- A small gear in the lift drive of a pipetting channel, used in two places: once driving a rack, once driving a 60-tooth wheel.
- All teeth are module 0.5, 20°. The rack's pitch line lies 4.25 mm from the axis and the wheel's centre 19.25 mm.
- The rack is 2.5 mm thick, the wheel 2 mm.
- The gear turns on a fixed bronze journal of 3.46 mm diameter with 5.2 mm between its shoulders.
- It also carries a driven wheel 2 mm wide with a 6 mm bore, which must turn with it.
- Tooth load: 36 N at peak in use; about 85 N if the slide ever hits its end buffer at full speed.
- Quantity: 800 a year.

Both centre distances give a pitch diameter of 8.5 mm, so there are 17 teeth, about the fewest that a 20° hob cuts without undercut. One shape serves both places, which makes 800 alike a year and suits turning and hobbing from 303 bar.

The teeth are 2.8 mm wide, so the 2.5 mm rack stays covered as the gear floats 0.2 mm on its journal. Bending at peak is 36 / (2.5 × 0.5 × 0.30) = 96 MPa. The 85 N blow gives about 225 MPa. That is close to the proof stress of soft bar, and acceptable only because it is rare.

Behind the teeth a hub of 6.03 mm takes the driven wheel as a press fit, 0.03 mm tight, with no key. The hub is 2.2 mm long for a 2 mm wheel and has a 0.2 mm chamfer to start it. Teeth and hub together are 5 mm long. Pressing the wheel on squeezes the hub's 1.27 mm wall and closes the bore by 0.01 mm, or more where soft bar yields. So the bore is reamed to 3.5 mm only once the wheel is on, which leaves 0.04 mm of running clearance.

CAD program (CadQuery, mm):

```python
"""Pinion."""

import math
import cadquery as cq

MODULE = 0.5
BACKLASH = 0.06
PINION_TEETH = 17
CLUSTER_L = 5
PINION_W = 2.8
HUB_D = 6
JOURNAL_D = 3.5


def teeth(count):
    """An involute gear's outline, with a tooth on +x."""
    pitch, angle = MODULE * count / 2, math.radians(20)
    base, tip, root = pitch * math.cos(angle), pitch + MODULE, pitch - 1.25 * MODULE
    involute = lambda r: math.tan(a := math.acos(min(base / r, 1))) - a
    half = lambda r: (math.pi * MODULE / 2 - BACKLASH) / (2 * pitch) + involute(pitch) - involute(r)
    mid = (base + tip) / 2
    outline = cq.Workplane("XY")
    for k in range(count):
        turn = 2 * math.pi * k / count
        point = lambda r, a: (r * math.cos(turn + a), r * math.sin(turn + a))
        start = point(root, -half(root))
        outline = outline.lineTo(*start) if k else outline.moveTo(*start)
        outline = (
            outline.lineTo(*point(base, -half(base)))
            .threePointArc(point(mid, -half(mid)), point(tip, -half(tip)))
            .lineTo(*point(tip, half(tip)))
            .threePointArc(point(mid, half(mid)), point(base, half(base)))
            .lineTo(*point(root, half(root)))
        )
    return outline.close()


hub = (
    cq.Workplane("XY", origin=(0, 0, PINION_W))
    .circle(HUB_D / 2 + 0.015)
    .extrude(CLUSTER_L - PINION_W)
    .faces(">Z")
    .edges()
    .chamfer(0.2)
)

pinion = (
    teeth(PINION_TEETH)
    .extrude(PINION_W)
    .union(hub)
    .faces(">Z")
    .workplane(origin=(0, 0, CLUSTER_L))
    .hole(JOURNAL_D)
)

result = pinion
```
